The base is the rear half of a four-pole main switch, 40 A at 400 V, which hangs on a 35 mm top-hat rail with 1 mm lips, its lower lip held by a sliding catch 13 mm wide centred at x 7.5 mm, with a spring 4 mm across and 9 mm long. Two rubber pads 6 × 3 × 2 mm, at x −8 and 23 mm and 15.8 mm below the axis, are squeezed on that lip. From the shaft's axis and the rail's front, the poles lie at x −15, 0, 15 and 30 mm, and the cover meets the base at 30 mm, where contact strips 6 × 2 mm, with heads 9 mm wide, lie flush and end 32.8 mm above and below the axis. Each pole holds a bridge 24 × 6 mm that moves between 20 and 26 mm on a spring of 4.6 mm bore and 18 N, and two clamp cages 10 mm wide and 8 mm long, 27 mm from the axis, for ferrules of 5.8 mm; the poles need 5.5 mm between them through air, and 1,000 bases are made a year.

Bridges, springs, strips and cages drop in from the front, so the base is one open box, moulded in flame-retardant polycarbonate and welded to its cover. Two tongues on the side walls locate the cover. They are 1.5 mm high, just as deep as the cover's rebates, which alone would leave nothing to melt: so each has a pointed ridge 0.3 mm high along its top, which melts in the weld.

At 15 mm pitch, 2 mm walls leave chambers 13 mm wide. They are 24.8 mm long, 0.4 mm more than the bridge at each end. A cross-shaped spigot, 4.2 mm across, keeps each spring upright and ends 4 mm behind the open bridge. The strips lie in slots 2 mm deep, so the cover traps them without screws. Ribs guide the cages, and the wire mouths are 7.4 × 9 mm.

Four rigid hooks reach 1.5 mm behind the rail's upper lip. The mould forms them through windows in the floor, which open into pockets between chambers and cages, away from the arcs.

The cages stand only 15 − 10 = 5 mm apart, with a wall between them. If the cover only rested on that wall, the way through air would lead straight across in the joint, and miss the 5.5 mm by 0.5 mm. So each of the three walls between poles has a tongue beside the cages at both ends, 1 mm thick and 1.5 mm high on one half of the wall's top, from 20 to 32.5 mm from the axis. The cover's designer is asked for a rebate over each, 0.1 mm larger all round, open to the inside and short of the notches at 33.2 mm that hold the hoods over the wires; without these rebates the cover doesn't close. The way is then 5 + 1.5 = 6.5 mm over the tongue, and at least 5.9 mm round its ends. The joint over that wall must close well, and the insulation there is still to be tested.

The part in CadQuery (millimetres):

```python
"""Isolator base. Four poles, each with a chamber for its bridge and, at each end, a seat for a fixed contact and a pocket for its cage."""

import cadquery as cq

rail_w = 35
foot_recess = 35.3
foot_slot = 1.2
foot_d = 5
foot_rib, hook_w, hook_reach = 2, 10, 1.5
catch_w = 10
catch_nose = 13
catch_flange = 1.8
catch_play = 0.2
catch_lip, catch_post = (23.3, 28.8), (2.4, 2.8)
catch_spring_y = 21.8
catch_spring_l = 9
rail_pad_size, rail_pad_seat, rail_pad_ats = (6, 3, 2), 1.5, [(s * 15.5, -15.8) for s in (1, -1)]
cage_w = 10
cage_l = 8
iso_pitch = 15
iso_h = 68
iso_t = 2
iso_poles = [(k - 1) * iso_pitch for k in range(4)]
iso_left, iso_right = iso_poles[0] - (iso_pitch + iso_t) / 2, iso_poles[-1] + (iso_pitch + iso_t) / 2
iso_floor = 2
iso_split = 30
iso_screw_y = 27
iso_mouth = (7.4, 9)
iso_tongue = (1, 36, 1.5)
weld_ridge = (0.35, 0.3)  # width and height
wall_tongue = (1, 20, 32.5, 1.5)  # thickness, start and end from the axis, height
contact_w = 6
contact_t = 2
contact_gap = 4
contact_head = (9, 1.7)
tip_t = 1
contact_z = iso_split - contact_t
bridge_l, bridge_z = 24, contact_z - 2 * tip_t - contact_gap - contact_t
spring_d = 6
spring_wire = 0.7
least_draft = 0.6  # degrees, in bores and on ribs


def pads(w, h, start, end, at=((0, 0),), r=0, draft=0):
    """Rectangular blocks from z = start to end; with draft, in degrees, they narrow toward end."""
    sketch = cq.Sketch().push(at).rect(w, h)
    if r:
        sketch = sketch.reset().vertices().fillet(r)
    return cq.Workplane("XY", origin=(0, 0, start)).placeSketch(sketch).extrude(end - start, taper=draft)


catch_guide, catch_guide_end = catch_nose / 2 + catch_play, catch_lip[1] + foot_rib
catch_posts = [(1.5, 1.25 - catch_spring_y), (2.8, -catch_spring_y - catch_spring_l - 1.4)]  # length and place


def foot_lips(middle, hook_xs, hook=hook_w):
    """Width, length, top and places of the lips that reach behind the rail and behind the catch's flanges."""
    reach, lap = foot_recess / 2 + 0.1 - rail_w / 2 + hook_reach, (catch_nose - catch_w) / 2 + 0.1
    return [(hook, reach, -foot_slot, [(x, rail_w / 2 - hook_reach + reach / 2) for x in hook_xs]),
            (lap, catch_lip[1] - catch_lip[0], -catch_flange - 0.1, [(middle + s * (catch_w / 2 + catch_play + lap / 2), -sum(catch_lip) / 2) for s in (1, -1)])]


def moulded_foot(body, middle, width, hook_xs, floor, hook=hook_w):
    """DIN foot: hooks above the rail, guides and spring posts for the catch below it. Each lip is moulded through a window in the floor."""
    edge, (post_w, post_h), (pad_l, pad_w, _), seats = foot_recess / 2, catch_post, rail_pad_size, [(middle + x, y) for x, y in rail_pad_ats]
    guide, guide_l = catch_guide, catch_guide_end - edge
    body = body.union(pads(width, foot_rib, 0, -foot_d, [(middle, edge + foot_rib / 2)], draft=1))
    # each corner is a guide along the catch and a rib along the rail
    rib_l = width / 2 - guide
    body = body.union(pads(foot_rib, guide_l, 0, -foot_d, [(middle + s * (guide + foot_rib / 2), -edge - guide_l / 2) for s in (1, -1)], draft=1))
    body = body.union(pads(rib_l, foot_rib, 0, -foot_d, [(middle + s * (guide + rib_l / 2), -edge - foot_rib / 2) for s in (1, -1)], draft=1))
    for length, y in catch_posts:
        body = body.union(pads(post_w, length, 0, -post_h, [(middle, y)]))
    for w, length, top, at in foot_lips(middle, hook_xs, hook):
        body = body.union(pads(w, length, top, top - foot_rib, at))
        body = body.cut(pads(w, length, top, floor, at))
    body = body.union(pads(pad_l + 4, pad_w + 2.6, floor / 2, rail_pad_seat + 1.2, seats, r=1, draft=1))
    return body.cut(pads(pad_l + 0.6, pad_w + 0.6, 0, rail_pad_seat, seats, r=0.6, draft=1))


iso_w, iso_mid = iso_right - iso_left, (iso_left + iso_right) / 2
iso_screws = [(x, s * iso_screw_y) for s in (1, -1) for x in iso_poles]
chamber_w, chamber_l, cage_room = iso_pitch - iso_t, bridge_l + 0.8, cage_l + 0.6
contact_end = iso_h / 2 - 1.2

t, top, draft = iso_t, iso_split, least_draft
near, far = chamber_l / 2 + t, iso_screw_y - cage_room / 2 - t

part = (
    pads(iso_w, iso_h, top, 0, [(iso_mid, 0)], r=1, draft=draft)
    .cut(pads(chamber_w, chamber_l, top, iso_floor, [(x, 0) for x in iso_poles], r=1, draft=draft))
    .cut(pads(chamber_w, far - near, top, iso_floor, [(x, s * (far + near) / 2) for x in iso_poles for s in (1, -1)], r=1, draft=draft))
    .cut(pads(chamber_w, cage_room, top, iso_floor, iso_screws, r=1, draft=draft))
)
for s in (1, -1):
    part = part.union(pads(2.6, t, iso_floor, top, [(x + s * (cage_w / 2 + 1.3), y) for x, y in iso_screws], draft=draft))  # the cages' guides
for spigot in ((spring_d - 2 * spring_wire - 0.4, 1.5), (1.5, spring_d - 2 * spring_wire - 0.4)):
    part = part.union(pads(*spigot, iso_floor, bridge_z - 4, [(x, 0) for x in iso_poles], draft=draft))
part = (
    part
    .cut(pads(contact_w + 0.2, 2 * contact_end, top, contact_z, [(x, 0) for x in iso_poles]))
    .cut(pads(contact_head[0] + 0.2, 2.2, top, contact_z, [(x, s * (contact_end - 1)) for x in iso_poles for s in (1, -1)]))
    .cut(pads(iso_mouth[0], 4 * t, top, top - iso_mouth[1], [(x, s * iso_h / 2) for x in iso_poles for s in (1, -1)], draft=draft))
    .union(pads(*iso_tongue[:2], top, top + iso_tongue[2], [(iso_mid + s * (iso_w / 2 - t + iso_tongue[0] / 2), 0) for s in (1, -1)]))
)

ridge_w, ridge_h = weld_ridge
for s in (1, -1):  # a pointed ridge along each side wall's tongue, to melt in the weld
    ridge = cq.Workplane("XZ", origin=(iso_mid + s * (iso_w / 2 - t + iso_tongue[0] / 2), iso_tongue[1] / 2, top + iso_tongue[2]))
    part = part.union(ridge.polyline([(-ridge_w / 2, 0), (ridge_w / 2, 0), (0, ridge_h)]).close().extrude(iso_tongue[1]))

# tongues on the walls between poles lengthen the way through air from cage to cage
thick, start, end, height = wall_tongue
part = part.union(pads(thick, end - start, top, top + height, [(x + (iso_pitch + thick) / 2, s * (start + end) / 2) for x in iso_poles[:-1] for s in (1, -1)]))

result = moulded_foot(part, iso_mid, iso_w - 2 * t, iso_poles, iso_floor)
```
